- Two per robot, 800 a year: one on the motor that bends the wrist, one on the motor that turns the tool flange.
- Datum: the motor's flange face; distances run out along its shaft.
- Shaft: 16 mm, from a shoulder at 22 mm to its end at 50, with a key 5 mm wide.
- Each pinion drives a 42-tooth wheel of module 1.5, cut 0.03 mm thin, on 60 mm centres. The bend motor's wheel has its teeth from 42 to 56 mm, the flange motor's from 22 to 36 mm.
- Each pinion also passes the other motor's wheel, which leaves a radius of 27 mm free.
- Motor and pinion must come out together through a 62 mm hole.
- The centres may close by up to 0.25 mm through tolerances.
- Peak torque 8.5 N m, reversing, in grease.

One piece can serve both motors if it is turned end for end. The two wheels together span 22 to 56 mm, so the pinion is 34 mm long, with 14 mm of teeth at one end and a plain 30 mm hub for the rest. The hub passes the other wheel with 12 mm to spare.

Centres of 60 mm ask for 38 teeth. They measure 60 mm over the tips and still pass the 62 mm hole. The force on them is 8.5 / 0.0285 = 298 N. The blank is 16MnCr5, turned, hobbed and broached, then hardened at the teeth only, so the hub's thread stays soft. The bore is ground.

Each tooth is cut 0.15 mm thin. With the wheel's 0.03 the centres may close by 0.18 / (2 × tan 20°) = 0.25 mm, which only just covers the tolerances. A keyway takes the torque. An M5 set screw, 12 mm from the hub's end, meets the shaft whichever way round the pinion sits.

The part in CadQuery (millimetres):

```python
"""Wrist pinion, placed as on the bend motor (J5): the motor's flange face is at z = 1050, and its shaft runs toward -z."""

import math
import cadquery as cq

KEYED = 0.03  # a keyed hub's bore, F7, over its shaft
KEYS = {16: (5, 5, 3, 2.3)}  # DIN 6885 by shaft: width, height, depth in shaft and hub
WRIST_MODULE, WRIST_GEAR_W = 1.5, 14
J56_TEETH = (38, 42)
J5_PLANE = 994
J6_PLANE = 1014
SMALL_SHAFT = 16
HUB = 30
CHAMFER = 0.4


def polar(r, angle):
    return r * math.cos(math.radians(angle)), r * math.sin(math.radians(angle))


J5_BACK, J6_BACK = J5_PLANE + WRIST_GEAR_W, J6_PLANE + WRIST_GEAR_W
PINION_BACKLASH = 0.1  # the wrist motors' pinions are cut thinner, since their centres are set through mount, dowels and gear case


def half_tooth(module, teeth, r, backlash):
    """Half a tooth's angle at the radius r, in radians."""
    angle, base = math.radians(20), module * teeth / 2 * math.cos(math.radians(20))
    roll = math.acos(min(base / r, 1))
    return (math.pi / 2 - backlash) / teeth + math.tan(angle) - angle - math.tan(roll) + roll


def tooth_gaps(m, count, start, end, backlash):
    root, foot, tip = (m * (count / 2 + k) for k in (-1.25, -0.95, 1))
    flank = [(r, math.degrees(math.pi / count - half_tooth(m, count, r, backlash))) for r in (foot, foot + 0.85 * m, tip + 0.2)]
    floor = (root, flank[0][1] - math.degrees(0.21 * m / root))

    def at(spot, s):
        return polar(spot[0], 180 / count + s * spot[1])

    gap = (
        cq.Workplane("XY", origin=(0, 0, start))
        .moveTo(*at(flank[0], -1))
        .threePointArc(at(flank[1], -1), at(flank[2], -1))
        .lineTo(*at((tip + 1, 0), 1))
        .lineTo(*at(flank[2], 1))
        .threePointArc(at(flank[1], 1), at(flank[0], 1))
        .lineTo(*at(floor, 1))
        .lineTo(*at(floor, -1))
        .close()
        .extrude(end - start)
        .val()
    )
    return cq.Compound.makeCompound(
        [gap.rotate(cq.Vector(0, 0, 0), cq.Vector(0, 0, 1), 360 * k / count) for k in range(count)]
    )


# Blank: toothed disc and hub, bored through
hub = (
    cq.Workplane("XY", origin=(0, 0, J5_PLANE))
    .circle(HUB / 2)
    .extrude(J6_BACK - J5_PLANE)
    .faces(">Z")
    .edges()
    .chamfer(CHAMFER)
)
wheel = (
    cq.Workplane("XY", origin=(0, 0, J5_PLANE))
    .circle(WRIST_MODULE * (J56_TEETH[0] + 2) / 2)
    .extrude(WRIST_GEAR_W)
    .edges("%CIRCLE")
    .chamfer(CHAMFER)
    .union(hub)
    .faces(">Z")
    .workplane()
    .hole(SMALL_SHAFT + KEYED)
    .edges(cq.selectors.RadiusNthSelector(0))
    .chamfer(CHAMFER)
)

# Set screw M5, square to the keyway
screw_hole = (
    cq.Workplane("XZ", origin=(0, HUB / 2, J6_BACK - 12))
    .circle(5 / 2)
    .extrude((HUB - SMALL_SHAFT) / 2 + 1)
)

# Keyway through the hub, toward +x
key_width, _, _, key_depth = KEYS[SMALL_SHAFT]
keyway = cq.Workplane("XY", origin=(0, 0, J5_PLANE)).box(
    SMALL_SHAFT / 2 + key_depth, key_width, J6_BACK - J5_PLANE, centered=(False, True, False)
)

gaps = tooth_gaps(WRIST_MODULE, J56_TEETH[0], J5_PLANE, J5_BACK, PINION_BACKLASH)

result = wheel.cut(screw_hole).cut(keyway).cut(gaps)
```
